Between the two rails of a refrigerant cart, this cross member holds the rear edge of the cabinet floor and the foot of the rear wall; the yearly need is 2,000. Heights are from the axes of the rails, 31.75 mm tubes 229 mm either side of the centreline: the floor's underside lies 15.9 mm up, and its two tabs hang against the member's front face, with M6 screws 4 mm up at 94 and 157 mm either side, while the wall's inner face bears on its rear face, with M6 screws 30 mm up at 144 mm either side. The cabinet, its contents and the control head weigh about 42 kg, shared with the rails and a second cross member, and an air duct in front leaves a space 8.8 mm deep from the wall and 42 mm up.

Wall and floor tabs need a thin, flat member between them, so it is a laser-cut plate of S235, 3.04 mm thick. That leaves 5.7 mm of the space under the duct for nuts. The ends are cut to the rails' 31.75 mm circle, so they fit closely for welding.

The plate reaches from 7 mm below the rail axes to 40 mm above them, which takes in both rows of screws. The floor's screws pass through four 6.6 mm slots that open downward. The wall's screws go into clinch nuts in two 8.7 mm holes, because the duct covers the front face and a loose nut could not be held there.

The middle 140 mm is cut away from below and leaves a strip 23.1 mm high. Even if half of the 42 kg hung at mid-span, it would carry 206 N × 426 mm / 4 / 271 mm³ = 81 MPa, against a yield of 235 MPa.

The model, in FreeCAD:

```python
"""Rear tie. Here z is the height above the ground, with the rails' axes at z = 268; the rear face is at y = 0."""

import FreeCAD as App
import Part
from FreeCAD import Vector

FRONT = Vector(0, 1, 0)
SIDES = (-1, 1)
PLATE = 3.04
CLEAR = {2.5: 2.7, 3: 3.4, 4: 4.5, 5: 5.5, 6: 6.6, 8: 9, 12: 12.5}
CLINCH_HOLE = {3: 4.2, 4: 5.4, 5: 6.4, 6: 8.7}
TUBE_D = 31.75
TUBE_R = TUBE_D / 2
RAIL_X = 229
RAIL_Z = 268
DECK = RAIL_Z + TUBE_R
INNER_X = RAIL_X - TUBE_R
TIE_BOTTOM, TIE_SCREW_Z, TIE_TOP, TIE_GAP_X = 261, 272, 308, 70
TIE_SCREWS = [(x, TIE_SCREW_Z) for x in (-157, -94, 94, 157)]
REAR_SCREWS = [(s * 144, 298) for s in SIDES]


def drill(d, depth, x, z):
    return Part.makeCylinder(d / 2, depth, Vector(x, 0, z), FRONT)


def slot(width, depth, x, z):
    """A round-topped slot, open through the bottom edge."""
    r = width / 2
    low = TIE_BOTTOM - 1
    a, b = Vector(x - r, 0, low), Vector(x - r, 0, z)
    c, d = Vector(x + r, 0, z), Vector(x + r, 0, low)
    wire = Part.Wire([
        Part.LineSegment(a, b).toShape(),
        Part.Arc(b, Vector(x, 0, z + r), c).toShape(),
        Part.LineSegment(c, d).toShape(),
        Part.LineSegment(d, a).toShape(),
    ])
    return Part.Face(wire).extrude(FRONT * depth)


half = [(TIE_GAP_X, DECK + 1), (TIE_GAP_X, TIE_BOTTOM), (INNER_X + 4, TIE_BOTTOM), (INNER_X + 4, TIE_TOP)]
points = [Vector(x, 0, z) for x, z in half + [(-x, z) for x, z in half[::-1]]]
tie = Part.Face(Part.makePolygon(points + points[:1])).extrude(FRONT * PLATE)

# Round every corner but the two bottom outer ones
corners = []
for e in tie.Edges:
    c = e.CenterOfMass
    across = abs(c.y - PLATE / 2) < 0.01
    bottom_outer = abs(c.x) > INNER_X and c.z < TIE_BOTTOM + 1
    if across and not bottom_outer:
        corners.append(e)
tie = tie.makeFillet(3, corners)

cuts = [drill(TUBE_D, PLATE, s * RAIL_X, RAIL_Z) for s in SIDES]  # coped to the rails
cuts += [slot(CLEAR[6], PLATE, x, z) for x, z in TIE_SCREWS]
cuts += [drill(CLINCH_HOLE[6], PLATE, x, z) for x, z in REAR_SCREWS]

result = tie.cut(cuts).removeSplitter()
Part.show(result)
```
